This is the fixed inner length of a folding drone arm. It runs from the body to a hinge and carries the power wires inside. Distances are from its root end.
- Two clamps, 8 mm wide with 40.1 mm bores, hold it at 16 and 66 mm. An M3 screw from above enters it at 16 mm to stop it pulling out.
- The hinge's socket takes the last 43 mm and ends at 281 mm. It is bonded, with an M4 bolt from top to bottom at 269 mm. M3 screws enter from both sides at 250 mm and from one side at 272 mm.
- The loom of two 12 AWG wires and a signal pair is tied to the wall near the root.
- The rotor pulls up with 133 N at 734 mm, and 64 N in steady flight.
- Low mass and low cost both count. Outdoors, wet.
- Quantity: 6,000 a year.

Bending at the outer clamp's outer face, 70 mm from the root, sets the section: 133 N x 664 mm = 88 N m. A 40 mm tube with a 2 mm wall has a section modulus of 2,161 mm³, so it sees 41 MPa at full thrust and 20 MPa in steady flight.

The tube is carbon fibre in epoxy. Most fibres run lengthwise, for a modulus of at least 60 GPa, and the rest run round it, so that clamps and screws don't split it. Such tube breaks in bending at roughly 400 MPa, about ten times the 41 MPa at full thrust, and its bending between outer clamp and socket then lifts the rotor about 3 mm.

Phenolic laminate tube costs less and would weigh 91 g instead of about 104 g, but is too weak and too soft here. It breaks at roughly 50 to 80 MPa dry, and at less when wet, so 41 MPa would leave a factor of only 1.2 to 2. With a modulus of about 7 GPa, it would let the rotor rise 25 mm. Aluminium would be strong and stiff enough, and cheaper than carbon, but the same tube would weigh 181 g.

The carbon fibre is bought as tube, sawn to 281 mm and drilled in a jig, so that the hinge lines up with the clamps. Carbon conducts, and in the wet it corrodes bare aluminium. The clamps are therefore anodised, and the tube's sawn ends and drilled holes are smoothed and sealed with epoxy, which also keeps their edges from chafing the wires. The 36 mm bore leaves ample room for the loom.

No hole lies at the outer clamp, where bending is greatest. The retaining hole is at the inner clamp, and the bolt and screw holes are inside the bonded socket, which shares the load there. Two 3.4 mm holes, 6 mm from the root and 30° apart, take the cable tie.

The model, in CadQuery:

```python
"""Inner tube. Z runs outward from its root end at z = 0, and Y is up on the drone.

TUBE_START, CLAMP_XS, HINGE_X and TIE_X count from the drone's centre; INNER_SEAT, CROSS_BOLT_X and SOCKET_SCREWS from the hinge's pin.
"""

import math
import cadquery as cq

TUBE_D, TUBE_WALL, TUBE_START = 40, 2, 80  # carbon fibre tube, most fibres lengthwise, at least 60 GPa
CLAMP_XS = (96, 146)
HINGE_X = 376
INNER_SEAT = -15
CROSS_BOLT_X = -27
SOCKET_SCREWS = [(-46, 1), (-24, 1), (-46, -1)]


def radial(radius, angle):
    return radius * math.cos(math.radians(angle)), radius * math.sin(math.radians(angle))


def drill(body, holes):
    for at, along, d, depth in holes:
        plane = cq.Plane(origin=at, xDir=(0, 0, 1), normal=along)
        body = body.cut(cq.Workplane(plane).workplane(offset=-0.5).circle(d / 2).extrude(depth + 0.5))
    return body


INNER_TUBE_L = HINGE_X + INNER_SEAT - TUBE_START
TIE_X, TIE_ANGLE, TIE_SPREAD = TUBE_START + 6, 50, 15  # two holes for the loom's cable tie
INNER_TUBE_HOLES = [
    *(((*radial(TUBE_D / 2, a), TIE_X - TUBE_START), (*radial(-1, a), 0), 3.4, 4) for a in (TIE_ANGLE - TIE_SPREAD, TIE_ANGLE + TIE_SPREAD)),
    ((0, TUBE_D / 2, CLAMP_XS[0] - TUBE_START), (0, -1, 0), 3.4, 5),
    *(((0, s * TUBE_D / 2, HINGE_X + CROSS_BOLT_X - TUBE_START), (0, -s, 0), 4.3, 5) for s in (-1, 1)),
    *(((s * TUBE_D / 2, 0, HINGE_X + x - TUBE_START), (-s, 0, 0), 3.4, 4) for x, s in SOCKET_SCREWS),
]
bore = TUBE_D - 2 * TUBE_WALL

ring = cq.Workplane("XY").circle(TUBE_D / 2).circle(bore / 2).extrude(INNER_TUBE_L)

result = drill(ring, INNER_TUBE_HOLES)
```
